- Ten a year, two in each product, facing each other across the wearer's wrist.
- They centre the wrist in a rigid socket and pass on the pull of a strap.
- Datum: the axis midway between the two beds.
- Each bed: 41 mm radius, 33 mm wide along the arm, 102 degrees round it.
- The tongue's bed also has six flutes along the arm, each about 9 mm wide and 2.5 mm deep, so that the tongue bends easily.
- Wrist: 42 mm thick between the two beds, 60 mm wide the other way.
- One bed is on a tongue that the strap draws in by up to 5 mm, with 45 N in the strap; the other stands still.
- The hand has to pass between the pads when the socket is put on.
- Dry, against bare skin.

The beds are 82 mm apart and the wrist is 42 mm thick, which leaves 20 mm a side. I fill just that. The strap adds up to 5 mm of squeeze once the arm is in, so thicker foam would only hinder the hand on its way through.

The pad is laser-cut from 20 mm foam sheet and formed hot over a round. Its back then follows the 41 mm bed, and its face curves at 21 mm round the wrist. Left flat, foam this thick would pull at its glue. That matters most on the tongue, where the flutes leave only a quarter of the pad's back to be glued. The glue goes on the bed between and beside the flutes, and not into them, or it would stiffen the tongue.

It is 32 mm wide and spans 100 degrees. That leaves 0.5 mm along each edge, so the pad does not rub on the fixed wall beside the tongue when the tongue moves. Both sides take the same piece.

CAD program (CadQuery, mm):

```python
"""Wrist pad."""

import cadquery as cq

r = 41  # radius of its bed
t, w, arc = 20, 32, 100  # thickness, width and arc

foam = (
    cq.Workplane("XY")
    .moveTo(r - t / 2, 0)
    .rect(t, w)
    .revolve(arc, (0, 0, 0), (0, 1, 0))
    .rotate((0, 0, 0), (0, 1, 0), 180 - arc / 2)
)

result = foam
```
